We need the closed end of a 45 mm hydraulic cylinder, which also pins the cylinder to a vehicle frame and passes 33 kN of push and 23 kN of pull at 210 bar. Taking the barrel's end face as datum, which is also where the piston stops, the barrel has a 51.45 mm spigot with an O-ring and, from 11 to 34 mm back, an M54x1.5 thread; the 14 mm pin lies 50 mm beyond the datum in a fork 26 mm wide inside, whose ears reach 20 mm past the pin's centre. An M8x1 banjo seats 28.5 mm from the axis, 7.5 mm beyond the datum and turned 57° from the pin's axis, its 4.76 mm pipe running along the barrel at 34.5 mm radius, and oil from it at 184 bar must start the piston off its stop; the yearly need is 3,000, used in mud and water jets.

Socket and pin stub are turned from one C45 bar, so no weld carries the load; the port and pin hole are drilled afterwards, and the outside is painted.

The stub is 25 mm across, to enter the 26 mm fork. Beside the 14 mm hole about 160 mm² is left, so the pull gives 23,100 / 160 = 144 MPa. The cap's shoulder stands 24 mm from the pin, 4 mm clear of the ears.

At 60 mm outside, the cap passes 2.1 mm under the pipe. The spot face for the banjo is cut 1.5 mm into it.

Past the 34 mm socket, a recess of 32 mm diameter and 13 mm depth takes the oil from the port. The piston stops on the face round it. From there 804 mm² is open to the oil, so 184 bar starts with 18.4 × 804 = 14.8 kN until oil creeps between the faces. Starting under full load must be tested.

The model, in build123d:

```python
"""Base cap. z = 0 is its mouth and z runs toward the pin, which lies along x; the barrel's end face comes to z = 34."""

from math import cos, radians, sin
from build123d import *

CAP_D = 60
ROD_D = 25
CAP_THREAD = 54
CAP_CORE = 52.4
CAP_RELIEF = 3
NOSE_D, NOSE_L = 51.5, 8  # bore that takes the barrel's spigot and seals on its O-ring
BASE_L, STUB_L, BASE_PORT = 60, 38, 41.5
BASE_SEAM = (59, 54.5, 1.1)
BASE_SOCKET, BASE_ROOM_D, BASE_ROOM_END = 34, 32, 47
PIN_D, PIN_EDGE = 14, 14
PIPE_R = 34.5
PIPE_ANGLE = 33
PORT, FINE, PORT_TAP, PORT_SPOT = 8, 1, 8.5, 13
EYE_WASHER_T = 2
EYE_W = 8
PORT_SEAT = PIPE_R - EYE_W / 2 - EYE_WASHER_T
PIPE_X, PIPE_Y = PIPE_R * sin(radians(PIPE_ANGLE)), PIPE_R * cos(radians(PIPE_ANGLE))
HIGH = (Align.CENTER, Align.CENTER, Align.MAX)
X = Vector(1, 0, 0)
Z = Vector(0, 0, 1)


def facing(origin, way, across=None):
    """A place at origin whose z points that way."""
    return Location(Plane(origin, x_dir=across, z_dir=way))


def turn(*profile, mode=Mode.ADD):
    """Revolves (diameter, z) points about z."""
    with BuildSketch(Plane.XZ) as section:
        Polygon(*[(d / 2, z) for d, z in profile], align=None)
    revolve(section.sketch, Axis.Z, mode=mode)


def solid(*profile, mode=Mode.ADD):
    """The same, closed to the axis."""
    turn((0, profile[0][1]), *profile, (0, profile[-1][1]), mode=mode)


def ring(d0, d1, z, width, mode=Mode.ADD):
    turn((d0, z), (d1, z), (d1, z + width), (d0, z + width), mode=mode)


def groove(sizes, surface):
    root, start, width = sizes
    ring(root, surface, start, width, Mode.SUBTRACT)


def holes(places, way, *steps):
    """Stepped holes, (diameter, depth) a step, in a face that looks that way."""
    with Locations(*[facing(place, way) for place in places]):
        for d, depth in steps:
            Cylinder(d / 2, depth, align=HIGH, mode=Mode.SUBTRACT)


def cap_socket(depth, thread=CAP_THREAD):
    """Thread and sealing bore of a cap, from its mouth."""
    return [(CAP_THREAD + 1, 0), (thread, (CAP_THREAD + 1 - thread) / 2), (thread, depth - NOSE_L), (CAP_CORE, depth - NOSE_L),
            (NOSE_D, depth - NOSE_L + 1.2), (NOSE_D, depth)]


def cap_relief(depth):
    return CAP_THREAD + 0.4, depth - NOSE_L - CAP_RELIEF, CAP_RELIEF


CAP_MOUTH = [(CAP_D - 2.4, 0), (CAP_D, 1.2)]
BASE_END = [(CAP_D, BASE_L - 0.6), (CAP_D - 1.2, BASE_L), (ROD_D + 1.6, BASE_L), (ROD_D, BASE_L + 0.8),
            (ROD_D, BASE_L + STUB_L - 1), (ROD_D - 2, BASE_L + STUB_L)]
PORT_WAY = Vector(PIPE_X, PIPE_Y, 0) / PIPE_R


def banjo_port(z, depth):
    holes([PORT_WAY * CAP_D / 2 + Z * z], PORT_WAY, (PORT_SPOT, CAP_D / 2 - PORT_SEAT))
    holes([PORT_WAY * PORT_SEAT + Z * z], PORT_WAY, (PORT, PORT_TAP), (PORT - FINE, depth))


with BuildPart() as part:
    solid(*CAP_MOUTH, *BASE_END)
    solid(*cap_socket(BASE_SOCKET), (BASE_ROOM_D, BASE_SOCKET), (BASE_ROOM_D, BASE_ROOM_END), mode=Mode.SUBTRACT)
    groove(cap_relief(BASE_SOCKET), NOSE_D + 1)
    groove(BASE_SEAM, CAP_D + 1)
    banjo_port(BASE_PORT, PORT_SEAT - BASE_ROOM_D / 2 + 2)
    holes([(ROD_D, 0, BASE_L + STUB_L - PIN_EDGE)], X, (PIN_D, 2 * ROD_D))

result = part.part
```
